This is the outer skin of one hollow wall module in an air shower, the module that holds the mains switches. Datum: floor, passage face x = 0, module middle y = 0.

- Module 800 long, 400 deep, 2000 high; passage side open.
- End y = 400, threads usable from outside only: M8 at x 76, z 300, 800, 1300, 1805 (door post); M6 at x 122.5, z 1815, 1855 (cleat); M6 at x 175, 315, z 1141, 1365 (control box).
- Same end, cable fittings: M25 at x 250, z 380; M16 at x 304, z 380 and x 120, 150, 180, z 70.
- End y = -400: M8 bolts at x 80, 340, z 120, 1880 and x 80, z 1030; 40 mm wire ports at x 175, 275, z 1680.
- Outer wall: a 220 x 140 recess at y 190, z 1730, with M6 threads on 244 x 100.
- 700 Pa inside; separate decks and a rib, spot-welded in, brace the wall. Stainless stiles are spot-welded in at the open side.
- 120 a year, indoors.

One skin can close three sides, so I fold a single U from 1.0 mm DC01: an 800 wall and two ends reaching to x = 1. That leaves no seam on the long outside corners, where the pressure would find it. The decks and rib brace the wall, so 1.0 mm is enough. The corners have an inside radius of 5.

The blank is about 1.6 x 2.0 m. It is laser-cut, brushed to break the edges, folded and drilled in a jig. The nuts are pressed in and the decks, rib and stiles spot-welded on while the steel is bare; only then is it powder-coated, with the threads plugged and the stainless stiles masked.

Post, cleat, box and recess screws must work from outside, so their holes take self-clinching nuts: 10.5 for M8 and 8.7 for M6. The joint to the next module has plain 9 mm holes. Cable fittings get 25.4 and 16.2, just over their threads. The recess window is 222 x 142, which leaves 1 mm round the pan.

The model, in CadQuery:

```python
"""Power shell."""

import cadquery as cq

PASSAGE_W, PASSAGE_H = 2000, 2000
WALL_D = 400
MODULE_L = 800
SHEET, THICK_SHEET = 1, 1.5  # bends have an inside radius of one thickness, unless another is named
SKIN_BEND = 5
END_Y = MODULE_L / 2
CLINCH = {6: 8.7, 8: 10.5}
JOINT_BOLTS = [(80, 120), (340, 120), (80, 1030), (80, 1880), (340, 1880)]  # x, z
MAINS_X, SIGNAL_X, JOINT_PORT_Z, JOINT_PORT_D = 275, 175, 1680, 40  # the two ways of the wires from module to module
JOINT_PORTS = [(x, JOINT_PORT_Z) for x in (MAINS_X, SIGNAL_X)]
GLAND_HOLE = 16.2
POST_W = 100
POST_BOLT_X = 76
POST_BOLT_Z = (300, 800, 1300, 1805)
POST_SIDE = POST_W - THICK_SHEET
CLEAT_Z = 1835
CLEAT_WALL_HOLE = 24
CLEAT_PITCH = 40
BOX_X, BOX_Z = -1245, 1253
BOX_SCREWS = [(x, y) for x in (-70, 70) for y in (-112, 112)]
CONDUIT = (25, 23, 19)
ELBOW_X = -1250
ELBOW_Z = 380
SPARE_X = -1304
GLAND_X, GLAND_Z = (-1120, -1150, -1180), 70
SWITCH_Y = 190
SWITCH_Z = 1730
SWITCH_PAN = (220, 140, 47)
SWITCH_PAN_SCREWS = (244, 100)
CLEAR = {3: 3.4, 4: 4.5, 5: 5.5, 6: 6.6, 8: 9, 10: 11}


def end_holes(side, d, points, reach=4):
    """Holes through one end, that reach so far to both sides of its face; points are x, z."""
    return (
        cq.Workplane("XZ", origin=(0, side * END_Y, 0))
        .pushPoints(points)
        .circle(d / 2)
        .extrude(reach, both=True)
    )


def in_module(x):
    """From the front door's x to the left module's."""
    return -x - PASSAGE_W / 2


CLEAT_ROWS = [CLEAT_Z - CLEAT_PITCH / 2, CLEAT_Z + CLEAT_PITCH / 2]
POST_NUTS, CLEAT_NUTS = [(POST_BOLT_X, z) for z in POST_BOLT_Z], [(POST_SIDE + CLEAT_WALL_HOLE, z) for z in CLEAT_ROWS]
BOX_NUTS = [(in_module(BOX_X + x), BOX_Z + y) for x, y in BOX_SCREWS]


def block(depth, half_length, radius):
    """A block from the open side to the outer wall, with its two outer corners rounded."""
    return (
        cq.Workplane("XY")
        .moveTo((SHEET + depth) / 2, 0)
        .rect(depth - SHEET, 2 * half_length)
        .extrude(PASSAGE_H)
        .edges("|Z and >X")
        .fillet(radius)
    )


# Outer wall and both ends, folded from one sheet.
shell = block(WALL_D, END_Y, SKIN_BEND + SHEET).cut(block(WALL_D - SHEET, END_Y - SHEET, SKIN_BEND))

# The nuts are captive, so that a door comes off without opening the clean chamber.
shell = shell.cut(end_holes(1, CLINCH[8], POST_NUTS)).cut(end_holes(1, CLINCH[6], CLEAT_NUTS + BOX_NUTS))

shell = shell.cut(end_holes(-1, CLEAR[8], JOINT_BOLTS)).cut(end_holes(-1, JOINT_PORT_D, JOINT_PORTS))

# Its door end carries a control box and takes in the door's cables.
shell = shell.cut(end_holes(1, CONDUIT[0] + 0.4, [(in_module(ELBOW_X), ELBOW_Z)]))
shell = shell.cut(
    end_holes(1, GLAND_HOLE, [(in_module(SPARE_X), ELBOW_Z)] + [(in_module(x), GLAND_Z) for x in GLAND_X])
)

switch_face = cq.Workplane("YZ", origin=(WALL_D, SWITCH_Y, SWITCH_Z))
pan_screws = (
    switch_face.rect(*SWITCH_PAN_SCREWS, forConstruction=True)
    .vertices()
    .circle(CLINCH[6] / 2)
    .extrude(4, both=True)
)
pan_opening = (
    switch_face.rect(SWITCH_PAN[0] + 2 * SHEET, SWITCH_PAN[1] + 2 * SHEET)  # for the switch pan
    .extrude(4, both=True)
    .edges("|X")
    .fillet(3)
)

result = shell.cut(pan_screws).cut(pan_opening)
```
